- Front half of the housing for a toy car's loudspeaker, and the car's face.
- Datum: middle of the face's lower edge; y up the face, z behind it.
- Loudspeaker: 28 mm across and 5 mm deep, with a rim 2 mm wide and 1.2 mm thick, glued in. Its cone needs room to move forward.
- Rear cover: meets the box at z 9 with an outline of 36.1 x 34 mm. It has four 2.4 mm holes at x ±11, y 3.1 and 30.9.
- Holder: two flexible upright cheeks, 36 mm apart in front and round their holes, and over 39 mm at the box's rim, between which the box is pushed from above. Their inner edges are bevelled at the top, to 38 mm. Each has 2.1 mm holes at y 2.5 and 12.5, both at z 2.6. Two lamp boards are then screwed across the cheeks, which can no longer spread.
- The car may be lifted by it with 10.8 N. Held level, its weight lies about 70 mm behind the cheeks' holes.
- Used indoors; 10,000 a year.

Sound must get out, the speaker must sit centred, and the box must hold without tools. One ABS moulding does all three. It parts at the rim, and a slide on each side forms the pegs.

The walls are 1.8 mm thick and the face 2.4 mm. In front of the cone the face is recessed by another 1 mm, over a 24 mm circle, so that the cone doesn't strike it. Short nibs, as high as the speaker's rim, centre it with 0.2 mm of play all round while the glue sets. Slots in the face let the sound through. The outermost two lie over the speaker's rim and are there for looks, so no glue goes on the rim at those two places.

Two pegs on each side, 1.9 mm thick and 0.9 mm proud, snap into the cheeks' holes. Two a side also fix the tilt, which a single one would not. A car that hangs straight down puts 2.7 N on each peg, or about 1 MPa. Held level, it also turns about the pegs with 10.8 x 70 = 756 N mm. The pegs, 10 mm apart on both sides, take that with 38 N each, some 40 N in all: 14 MPa in shear and, at a lever of 0.5 mm, 30 MPa in bending. ABS yields at about 40 MPa, so they hold, but with only a third to spare. Four bosses in the corners, clear of the round speaker, take 2 mm tapping screws for the cover.

The part in OpenSCAD (millimetres):

```openscad
// Speaker box. The face lies on z = 0, its lower edge on y = 0.

$fn = 96;
eps = 0.01;

SIDES = [1, -1];
TAP_PILOT = 1.6;
DRAFT = 1;
LEAST_DRAFT = 0.5;
RIB = 1.2;
BOX_W = 36.1;
BOX_H = 34;
BOX_T = 9;
BOX_WALL = 1.8;
BOX_CORNER_R = 1;
BOX_BOSS_R = 2.2;
BOX_PEGS = [[2.5, 2.6], [12.5, 2.6]];  // up the face, and behind it
BOX_PEG_D = 1.9;
BOX_PEG_GRIP = 0.8;  // they snap into holes of the cheeks
COVER_SCREWS = [for (side = SIDES, way = SIDES) [side * 11, BOX_H / 2 + way * 13.9]];
SPEAKER_D = 28;
SPEAKER_RIM = 1.2;
SPEAKER_SEAT = 2.4;
SOUND_SLOTS = [  // x, y, length, width, turn
    [0, 13.4, 14, 3.6, 90],
    [0, 9.6, 12, 1.4, 0],
    for (side = SIDES, slot = [[7, 4, 2.2], [12.5, 3, 2]])
        [side * slot[0], BOX_H / 2, slot[1], slot[2], 90]
];

middle = BOX_H / 2;
nib_top = SPEAKER_SEAT + SPEAKER_RIM;

// A round boss or hole of that radius at z0, which narrows toward z1 by the draft (widens, if that is negative).
module peg(radius, z0, z1, draft = DRAFT) {
    end = radius - abs(z1 - z0) * tan(draft);
    translate([0, 0, min(z0, z1)])
        cylinder(h = abs(z1 - z0), r1 = z0 < z1 ? radius : end, r2 = z0 < z1 ? end : radius);
}

// The box's outline, inset all round, as a prism from z0 to z1 that narrows by the draft.
module box_prism(inset, z0, z1) {
    hull()
        for (x = SIDES, y = SIDES)
            translate([
                x * (BOX_W / 2 - inset - BOX_CORNER_R),
                middle + y * (BOX_H / 2 - inset - BOX_CORNER_R),
                0
            ])
                peg(BOX_CORNER_R, z0, z1);
}

module slot(length, width) {
    hull()
        for (side = SIDES)
            translate([side * (length - width) / 2, 0])
                circle(d = width);
}

// nibs that centre the speaker
module nibs() {
    translate([0, middle, SPEAKER_SEAT - eps])
        difference() {
            union() {
                translate([-(BOX_W - BOX_WALL) / 2, -RIB / 2, 0])
                    cube([BOX_W - BOX_WALL, RIB, SPEAKER_RIM + eps]);
                translate([-RIB / 2, -(BOX_H - BOX_WALL) / 2, 0])
                    cube([RIB, BOX_H - BOX_WALL, SPEAKER_RIM + eps]);
            }
            translate([0, 0, -1])
                cylinder(h = nib_top, r = SPEAKER_D / 2 + 0.2);
        }
}

difference() {
    union() {
        difference() {
            box_prism(0, BOX_T, 0);
            box_prism(BOX_WALL, BOX_T + eps, SPEAKER_SEAT);
        }
        nibs();
        for (p = COVER_SCREWS)
            translate(p)
                peg(BOX_BOSS_R, BOX_T, SPEAKER_SEAT - eps, -DRAFT);
        for (side = SIDES, p = BOX_PEGS)
            translate([0, p[0], p[1]])
                rotate([0, side * 90, 0])
                    peg(BOX_PEG_D / 2, BOX_W / 2 - 0.3, BOX_W / 2 + BOX_PEG_GRIP);
    }

    // the cone's stroke
    translate([0, middle, SPEAKER_SEAT - 1])
        cylinder(h = 1 + eps, r = SPEAKER_D / 2 - 2);

    translate([0, 0, -eps])
        linear_extrude(SPEAKER_SEAT + 2 * eps)
            for (s = SOUND_SLOTS)
                translate([s[0], s[1]])
                    rotate(s[4])
                        slot(s[2], s[3]);

    for (p = COVER_SCREWS)
        translate(p)
            peg(TAP_PILOT / 2, BOX_T + eps, SPEAKER_SEAT + 1, LEAST_DRAFT);
}
```
